Each wheel axle of a rubble-crossing robot leaves the hull through a housing that holds its outer bearing and keeps dust out. Four per robot, 20 a year.

Datum: outer face of the hull's side plate, on the axle's centre line.

- Plate: 5 mm thick, 40 mm bore, four M4 threads on a 24 mm radius at 45 degrees.
- Bearing 15 x 32 x 9, inboard face 11 mm inside the datum, against the axle's shoulder.
- Lip seal 15 x 24 x 5 outboard of it.
- A pulley turns from 12 mm inside the datum; a 34 mm wheel hub turns from 7 mm outside.
- The axle is pressed in from inside. Meanwhile a 20.5 mm tube must back the bearing's inner ring from outside; the seal follows later.
- Load: 2.0 kN radial in a hard landing.

Bearing and seal must share one centre line with the plate's bore, so this is a turned part in 6061-T6, with both seats and the spigot cut from bar and the bolt holes drilled in a jig.

The bearing is wider than the plate, so the 40 mm spigot runs 11 mm in and stops 1 mm short of the pulley. It leaves 4 mm of wall round the 32 mm seat. A 58 x 5 mm flange outside takes the four screws and holds the full width of the seal.

Between the two seats the bore narrows to 21.5 mm. That passes the 20.5 mm backing tube, so the pressing force does not go through the balls. The shoulder is relieved to 27 mm next to the bearing and touches only its outer ring.

CAD program (FreeCAD, mm):

```python
"""Bearing housing. Origin on the side plate's outer face."""

import math
import FreeCAD as App
import Part
from FreeCAD import Vector

Z = Vector(0, 0, 1)
CLEAR = {1.6: 1.8, 2: 2.4, 2.5: 2.9, 3: 3.4, 4: 4.5, 5: 5.5, 6: 6.6}  # ISO 273 medium
SLIP = 0.04  # taken off a shaft that slides into its bore
LEAD_IN = 0.5
HALF_WIDTH = 160
B6002 = (15, 32, 9)
OUTER_BEARING_X = 149
HOUSING_D, HOUSING_FLANGE_D, HOUSING_FLANGE, HOUSING_BOLT_R, AXLE_SEAL = 40, 58, 5, 24, (15, 24, 5)


def polar(r, angle):
    return r * math.cos(math.radians(angle)), r * math.sin(math.radians(angle))


def circle_of(r, count, first=0):
    return [polar(r, first + k * 360 / count) for k in range(count)]


def on_z(z, spots):
    return [Vector(x, y, z) for x, y in spots]


def drill(shape, spots, way, d, depth):
    return shape.cut([Part.makeCylinder(d / 2, depth, p, way) for p in spots])


def turned(start, outside, inside, edge=LEAD_IN):
    """Half the section of a turned piece: (diameter, where it ends) along z from start, with chamfers on the outer corners."""
    def stairs(steps):
        ends = [start] + [z for _, z in steps]
        return [Vector(d / 2, 0, z) for k, (d, _) in enumerate(steps) for z in ends[k:k + 2]]
    corners = stairs(outside) + stairs(inside)[::-1]
    points = []
    for a, b, c in zip(corners[-1:] + corners, corners, corners[1:] + corners[:1]):
        cut = min(edge, (b - a).Length / 3, (c - b).Length / 3)
        if (c - b).cross(b - a).y > 0 and cut >= 0.2:
            points += [b + (a - b).normalize() * round(cut, 1), b + (c - b).normalize() * round(cut, 1)]
        else:
            points.append(b)
    return Part.Face(Part.makePolygon(points + points[:1]))


inner = OUTER_BEARING_X - HALF_WIDTH
floor = inner + B6002[2]
section = turned(inner, [(HOUSING_D - SLIP, 0), (HOUSING_FLANGE_D, HOUSING_FLANGE)], [(B6002[1], floor), (27, floor + 0.5), (21.5, 0), (AXLE_SEAL[1], HOUSING_FLANGE)])
housing = section.revolve(Vector(0, 0, 0), Z, 360)
housing = drill(housing, on_z(0, circle_of(HOUSING_BOLT_R, 4, 45)), Z, CLEAR[4], HOUSING_FLANGE)

result = housing
Part.show(result)
```
